Two round push keys sit on the control face of our centrifuge, so we'll need 6,000 a year. Each one passes a finger's push to a small switch on the board behind.

Measure along the key's axis, from the panel's outer face midway between the two keys:
- The panel is about 3 mm thick and has a Ø16.1 hole for the key. Its face is slightly hollow, and round the hole it lies 0.1 to 0.5 mm further out.
- The switch has a round stem of Ø3.5 whose tip is 5 mm behind the face. The switch's body starts 12 mm behind it.
- The stem travels 0.3 mm at 2.5 N, and the switch itself returns it.

The key goes on the stem before the panel is put over it. It must not come out if someone picks at it with a fingernail, nor rub on the panel in use. Gloved fingers should find it by touch. It is wiped with 70% ethanol.

The switch already guides the key and returns it, so the key only needs a cap, a grip on the stem and something to keep it in. All three are one ABS moulding.

The cap is Ø15.5, which leaves 0.3 mm all round in the panel's hole. Its domed top stands 1.8 mm proud of the hollow face in the middle and 0.5 to 0.9 mm at the edge, so a finger can feel it and it stays proud when pressed by 0.3 mm.

A flange of Ø18.5 at the bottom is 1.2 mm wider than the hole on each side and can't pass through. It sits about 1 mm behind the panel and doesn't rub.

The boss in the middle has a Ø3.44 socket, 4 mm deep, pressed on the Ø3.5 stem. It ends 3 mm short of the switch's body, far more than the travel. Above the socket a narrower core keeps the boss hollow, so that the top sinks less over it. The boss's wall is still 1.8 mm thick at its root, under a top of 2 mm, so a faint ring may show. The skirt is 1.5 mm thick and tapers towards the top for release from the mould.

A slit runs right across the boss, 0.8 mm wide and 9 mm deep, from its open end to the underside of the top. A closed boss is too tight for the switch: its 0.06 mm of interference presses on the stem with about 13 MPa over 44 mm², so the key takes over 100 N to push on, and small switches like this commonly stand only 30 to 50 N. With the slit, each half only has to spring out by 0.03 mm at the stem's tip, 5 mm from the half's root. That takes about 7 N, so the key goes on with well under 30 N, and the flange still keeps it in.

The part in OpenSCAD (millimetres):

```openscad
// Key.

$fn = 96;

KEY_D = 15.5;
KEY_Z = [-9, 2];
KEY_SKIRT = -5;
CATCH = 1.5;  // the flange behind the panel is this much wider than the cap all round, and keeps the key on its stem
CONTROL_Z = -16;
KEY_STEM_D = 3.5;
KEY_STEM_H = 11;
SLIT_W = 0.8;  // the slit lets the boss spring open, so that pressing the key on doesn't crush the switch
eps = 0.01;

low = KEY_SKIRT;
top = KEY_Z[1];
r = KEY_D / 2;
wall = 1.5;

// The boss that is pressed on a tactile switch's stem of 3.5.
module key_socket(top) {
    h = top - KEY_Z[0];
    bore_h = CONTROL_Z + KEY_STEM_H - KEY_Z[0];
    translate([0, 0, KEY_Z[0]])
        difference() {
            union() {
                cylinder(r1 = 2.8, r2 = 3, h = h);
                // root inside the key's top
                translate([0, 0, h - eps]) cylinder(r = 2.9, h = 1);
            }
            translate([0, 0, -eps])
                cylinder(r = KEY_STEM_D / 2 - 0.03, h = bore_h + eps);
            cylinder(r1 = 1.3, r2 = 1.2, h = h);
            // slit right across, up to the underside of the key's top
            translate([-KEY_STEM_D, -SLIT_W / 2, -eps])
                cube([2 * KEY_STEM_D, SLIT_W, h + eps]);
        }
}

// Half section of the cap, with its domed top
module key_profile() {
    edge = r - 0.2;
    rise = 1;
    dome_r = (edge * edge + rise * rise) / (2 * rise);
    dome_a = asin(edge / dome_r);
    steps = 24;
    polygon(concat(
        [for (i = [0 : steps - 1])
            let (a = dome_a * i / steps)
            [dome_r * sin(a), top - dome_r * (1 - cos(a))]],
        [
            [edge, top - rise],
            [r, low + 1.2],
            [r + CATCH, low + 1.2],
            [r + CATCH, low],
            [r - wall, low],
            [r - wall - 0.2, top - 2],
            [0, top - 2]
        ]
    ));
}

union() {
    rotate_extrude() key_profile();
    key_socket(top - 2);
}
```
